This wheel takes torque from a gear train and drives a toy's track. Distances are outward from the frame pad that it runs against.

- Drive: an idler of 12 teeth, module 1, 20 degrees, its axis 18.5 mm from yours, from 0.3 to 6.3. On one side of the toy it swings out of mesh, while a 30-tooth gear, 27.5 mm away, stays in.
- Body wall: from 8.7 to 10.3, with an arch of 14.5 mm radius round your axis.
- Track: centred at 21.3, pitch 8.5, links 4.4 thick and hinged at mid-thickness. Each has an inner lug 8 wide, 3 long, 1.4 high and 0.6 long at its tip. The track must slide on from outside. A ring with a 12.2 bore then closes that side, from 25.6 to 29.8.
- Axle: an M3 pan-head screw, the underside of its head at 27.3, head 5.6 × 2.4.

Ratio from the 15-tooth motor pinion: 5:3. Stall torque is 0.1 N m. Two per toy, 40 a year, indoors.

The ratio sets 25 teeth. Gear, drum and track wheel are one PLA print, so no joint has to carry the 0.1 N m.

- The 3.1 mm bore is drilled through and bears over 26.3 mm, under both the gear and the track. Neither pull can tilt the wheel much.
- The drum between them is 24.6 mm across and clears the arch by 2.2 mm.
- Twelve grooves take the lugs. They are spaced for 8.6 mm links against the real 8.5, so each lug enters unloaded. They are 8.6 mm long, 1.7 mm deep and open outward, so the track slides on.
- A 12 mm spigot centres the closing ring. A counterbore hides the screw's head.
- Gear teeth are pointed at their tips, to let the swinging idler slip in.

It is printed standing on the gear. From the drum to the track rim the wheel widens in a 45 degree cone, which needs no support.

The part in build123d (millimetres):

```python
"""Drive wheel. Its bore runs under both the gear and the track.

z = 0 is the gear's inner end, 0.3 outward from the frame pad, and z points outward. GEAR_X, TRACK_X, RING_X, WHEEL_IN,
WHEEL_OUT and AXLE_SEAT count from the toy's middle, which lies 13.7 inside the pad."""

import math
from build123d import *

def polar(r, angle, origin=(0, 0)):
    return origin[0] + r * math.cos(math.radians(angle)), origin[1] + r * math.sin(math.radians(angle))


SIDES = (-1, 1)  # the two flanks of a tooth
ON_BASE = (Align.CENTER, Align.CENTER, Align.MIN)
M3_RUN = 3.1
HEAD_BORE = 6.6
END_PLAY = 0.3
LEAD_IN = 0.4
LINK_PITCH = 8.5
LINK_T = 4.4
TRACK_X = 35
LUG_W = 8
LUG_H = 1.4
LUG_SIDE = 0.3
POCKET_MOUTH, POCKET_FOOT = 4.6, 2.2
POCKETS = 12
POCKET_PITCH = LINK_PITCH + 0.1  # longer than a taut link, so that each lug enters unloaded
PIN_R = POCKET_PITCH / 2 / math.sin(math.pi / POCKETS)
LINK_TURN = 2 * math.degrees(math.asin(LINK_PITCH / 2 / PIN_R))
WHEEL_R = PIN_R * math.cos(math.radians(LINK_TURN / 2)) - LINK_T / 2 - 0.05
WHEEL_IN, WHEEL_OUT, AXLE_SEAT = 24.9, 43.5, 41
RING_X, SPIGOT = TRACK_X + LUG_W / 2 + LUG_SIDE, 12  # guide ring
DRUM_R = 12.3
MODULE, PRESSURE_ANGLE, BACKLASH = 1, 20, 0.35
TRACK_TEETH = 25
POINT_H, POINT_LAND = 0.5, 0.2  # the gears that change over have pointed teeth, which slide past each other
GEAR_X, GEAR_W, TOOTH_BEVEL = 14, 6, 1.4


def gear_outline(teeth, module=MODULE, backlash=BACKLASH, addendum=1, pointed=False):
    """Involute teeth, the first of them on +x."""
    pitch = module * teeth / 2
    base, root, tip = pitch * math.cos(math.radians(PRESSURE_ANGLE)), pitch - 1.25 * module, pitch + addendum * module
    foot, knee = max(base, root + 0.1 * module), tip - POINT_H * pointed

    def involute(r):
        angle = math.acos(min(base / r, 1))
        return math.tan(angle) - angle

    def half(r):
        return math.degrees((math.pi * module - backlash) / (4 * pitch) + involute(pitch) - involute(r))

    land = math.degrees(POINT_LAND / 2 / tip) if pointed else half(tip)
    with BuildSketch() as outline:
        with BuildLine():
            for k in range(teeth):
                a, b = 360 * k / teeth, 360 * (k + 1) / teeth
                for way in SIDES:
                    Line(polar(root, a + way * half(foot)), polar(foot, a + way * half(foot)))
                    ThreePointArc(*[polar(r, a + way * half(r)) for r in (foot, pitch, knee)])
                    if pointed:
                        Line(polar(knee, a + way * half(knee)), polar(tip, a + way * land))
                ThreePointArc(polar(tip, a - land), polar(tip, a), polar(tip, a + land))
                ThreePointArc(polar(root, a + half(foot)), polar(root, (a + b) / 2), polar(root, b - half(foot)))
        make_face()
    return outline.sketch


def gear_blank(teeth, drum=0, addendum=1, pointed=False):
    """A gear on z = 0 with both ends of its teeth bevelled; on a drive wheel they run on, cut down, along the drum."""
    tip = MODULE * (teeth / 2 + addendum)
    over = 0.1
    rim = [(tip - TOOTH_BEVEL, 0), (tip + over, TOOTH_BEVEL + over), (tip + over, GEAR_W - TOOTH_BEVEL - over)]
    rim += [(DRUM_R, GEAR_W - TOOTH_BEVEL + tip - DRUM_R), (DRUM_R, GEAR_W + drum)] if drum else [(tip - TOOTH_BEVEL, GEAR_W)]
    with BuildPart() as blank:
        extrude(gear_outline(teeth, addendum=addendum, pointed=pointed), amount=GEAR_W + drum)
        with BuildSketch(Plane.XZ):
            Polygon((0, 0), *rim, (0, GEAR_W + drum), align=None)
        revolve(axis=Axis.Z, mode=Mode.INTERSECT)
    return blank.part


def sprocket(cone):
    """A wheel with its inner face on z = 0. Its grooves are open outward, so that the track slides on."""
    seat, end = RING_X - WHEEL_IN, WHEEL_OUT - WHEEL_IN
    groove = LUG_W + 2 * LUG_SIDE
    with BuildPart() as wheel:
        with BuildSketch(Plane.XZ):
            Polygon((0, 0), (WHEEL_R - cone, 0), (WHEEL_R, cone), (WHEEL_R, seat - LEAD_IN), (WHEEL_R - LEAD_IN, seat), (SPIGOT / 2, seat),
                    (SPIGOT / 2, end - LEAD_IN), (SPIGOT / 2 - LEAD_IN, end), (0, end), align=None)
        revolve(axis=Axis.Z)
        with BuildSketch(Plane.XY.offset(seat)):
            with PolarLocations(WHEEL_R, POCKETS):
                mouth, foot, depth = POCKET_MOUTH / 2, POCKET_FOOT / 2, LUG_H + END_PLAY
                Polygon((0, -mouth), (0, mouth), (-depth, foot), (-depth, -foot), align=None)
        extrude(amount=-groove, mode=Mode.SUBTRACT)
        with Locations((0, 0, end)):
            CounterBoreHole(M3_RUN / 2, HEAD_BORE / 2, WHEEL_OUT - AXLE_SEAT + END_PLAY)
    return wheel.part


root = MODULE * (TRACK_TEETH / 2 - 1.25)
with BuildPart() as wheel:
    add(gear_blank(TRACK_TEETH, drum=WHEEL_IN - GEAR_X - GEAR_W + 2, pointed=True))
    Hole(M3_RUN / 2)
    with Locations((0, 0, WHEEL_IN - GEAR_X)):
        add(sprocket(WHEEL_R - root + 0.1))
    Cone(M3_RUN / 2 + LEAD_IN, M3_RUN / 2, LEAD_IN, align=ON_BASE, mode=Mode.SUBTRACT)

result = wheel.part
```
